A long M3 set screw lies in a gripper jaw and shifts a sensor cam when it is turned. Its socket end stands 1.2 mm out of the jaw's end face, pushed outward by a rubber ring with 3 to 10 N. This part must hold the screw endwise and centre it, yet let a 1.5 mm hexagon key reach it from outside. The jaw offers two M2.5 threads, 4.25 mm to either side of the screw's axis. The end face is at least 20 mm wide there, and its lower edge is 4.7 mm below the axis. Dry indoor air; 1,800 a year.

The screw needs a bearing and a shoulder in one thin piece. A blind hole, 3.1 mm across and 1.2 mm deep in the back, takes the projecting end. The 2.2 mm hole through its middle passes the key but not the screw.

The plate is 2.5 mm thick, which leaves 1.3 mm in front of the blind hole's rim; the push of 10 N is slight. At 13 × 8 mm it stays 0.7 mm above the jaw's lower edge. Stainless 304 sheet is laser-cut to the outline. The screw holes, 2.7 mm wide, come within 0.9 mm of the ends, so they are drilled in a jig, with the blind hole.

The model, in FreeCAD:

```python
"""Lock plate."""

import math
import FreeCAD as App
import Part
from FreeCAD import Vector

M2_5 = 2.5
M3 = 3
M4 = 4
M5 = 5
M8 = 8
M10 = 10
CLEAR_D = {M2_5: 2.7, M3: 3.2, M4: 4.5, M5: 5.5, M8: 8.4, M10: 10.5}
DRILL_POINT = 140
CAM_JOURNAL_D = 3.1
CAM_JOURNAL_DEPTH = 1.2  # in the lock plate
LOCK_L = 13
LOCK_H = 8
LOCK_T = 2.5
LOCK_CORNER = 1
LOCK_KEY_D = 2.2
LOCK_SCREW_Y = 4.25


def point_length(d):
    return d / 2 / math.tan(math.radians(DRILL_POINT / 2))


def drilled(d, depth):
    """A blind hole down from the origin, with the drill's point."""
    point = point_length(d)
    hole = Part.makeCylinder(d / 2, depth, Vector(0, 0, -depth))
    tip = Part.makeCone(0, d / 2, point, Vector(0, 0, -depth - point))
    return hole.fuse(tip)


plate = Part.makeBox(LOCK_L, LOCK_H, LOCK_T, Vector(-LOCK_L / 2, -LOCK_H / 2, 0))
corners = [e for e in plate.Edges if e.BoundBox.ZLength > LOCK_T / 2]
plate = plate.makeFillet(LOCK_CORNER, corners)

holes = [Part.makeCylinder(LOCK_KEY_D / 2, LOCK_T + 2, Vector(0, 0, -1))]
for x in (-LOCK_SCREW_Y, LOCK_SCREW_Y):
    holes.append(Part.makeCylinder(CLEAR_D[M2_5] / 2, LOCK_T + 2, Vector(x, 0, -1)))
for hole in holes:
    plate = plate.cut(hole)

journal = drilled(CAM_JOURNAL_D, CAM_JOURNAL_DEPTH)
journal.rotate(Vector(0, 0, 0), Vector(1, 0, 0), 180)
plate = plate.cut(journal)

result = plate.removeSplitter()
Part.show(result)
```
